In a cartoning machine, pairs of upright rods carry folding and tucking heads up and down through the deck. This part guides one pair.

- Datum: the deck's top face, midway between the rods.
- Rods: 16 mm, 70 mm apart, stroke 30 mm. They pass the deck's top in 18.5 mm holes.
- They run in two bought ball bushes, 16 x 28 x 70 mm, rated 1,230 N each.
- Load: 100 N along the rods, acting 91 mm to one side of their common plane.
- A moving head comes down to 79 mm above the deck.
- Feet of neighbouring posts leave 136 mm along the line of the rods.
- It must come off from above, since the space below is full.
- Dry, wiped down every shift.
- 160 a year.

The two rods only run freely if their bushes are parallel, so both seats belong in one piece and one set-up. I mill it from 6061 and anodise it.

The offset load makes 100 x 91 = 9,100 N mm, or 4,550 a bush. Over some 47 mm of effective length that is about 97 N, well within 1,230 N.

Each seat is 28 mm wide and 70 mm deep, bored from below. An 18 mm hole goes on through the top and leaves a 4 mm shoulder. The deck's 18.5 mm holes are smaller than the bush, so shoulder and deck shut it in and no circlip is needed. That makes the block 74 mm high, 5 mm under the head.

Two counterbored M6 holes, 57 mm each side of the middle, take long screws from above. With them the block is 132 mm long, which leaves 2 mm to each post foot. It is 40 mm wide, with 6 mm of wall beside the bushes.

The part in build123d (millimetres):

```python
"""Guide block."""

from build123d import *

LIFT_ROD_D = 16
LIFT_ROD_Y = 35
GUIDE_BLOCK, GUIDE_SCREW_Y, BALL_BUSH = (40, 132, 74), 57, (16, 28, 70)
CLEAR = {3: 3.4, 4: 4.5, 5: 5.5, 6: 6.6, 8: 9, 10: 11, 12: 13.5}
COUNTERBORE = {4: 8, 5: 10, 6: 11, 8: 15, 10: 18}
LEAD_IN = 0.5
UP = (0, 0, 1)
DOWN = (0, 0, -1)
UNDER = (Align.CENTER, Align.CENTER, Align.MAX)
CUT = Mode.SUBTRACT


def frame(at, z=UP, x=None):
    return Location(Plane(origin=at, z_dir=z, x_dir=x))


def level(spots, z):
    return [(x, y, z) for x, y in spots]


def drill(spots, face, d, depth, lead=0):
    """Holes at spots on a face that looks toward `face`; lead chamfers their mouths."""
    with Locations(*[frame(at, face) for at in spots]):
        Cylinder(d / 2, depth, align=UNDER, mode=CUT)
        if lead:
            Cone(d / 2, d / 2 + lead, lead, align=UNDER, mode=CUT)


def counterbore(spots, face, m, depth, sink):
    drill(spots, face, CLEAR[m], depth)
    drill(spots, face, COUNTERBORE[m], sink)


ROD_SPOTS = [(0, -LIFT_ROD_Y), (0, LIFT_ROD_Y)]

with BuildPart() as part:
    with BuildSketch():
        RectangleRounded(*GUIDE_BLOCK[:2], 4)
    extrude(amount=GUIDE_BLOCK[2])
    drill(level(ROD_SPOTS, 0), DOWN, BALL_BUSH[1], BALL_BUSH[2], LEAD_IN)
    drill(level(ROD_SPOTS, 0), DOWN, LIFT_ROD_D + 2, GUIDE_BLOCK[2])
    counterbore([(0, y, GUIDE_BLOCK[2]) for y in (-GUIDE_SCREW_Y, GUIDE_SCREW_Y)], UP, 6, GUIDE_BLOCK[2], 10)

result = part.part
```
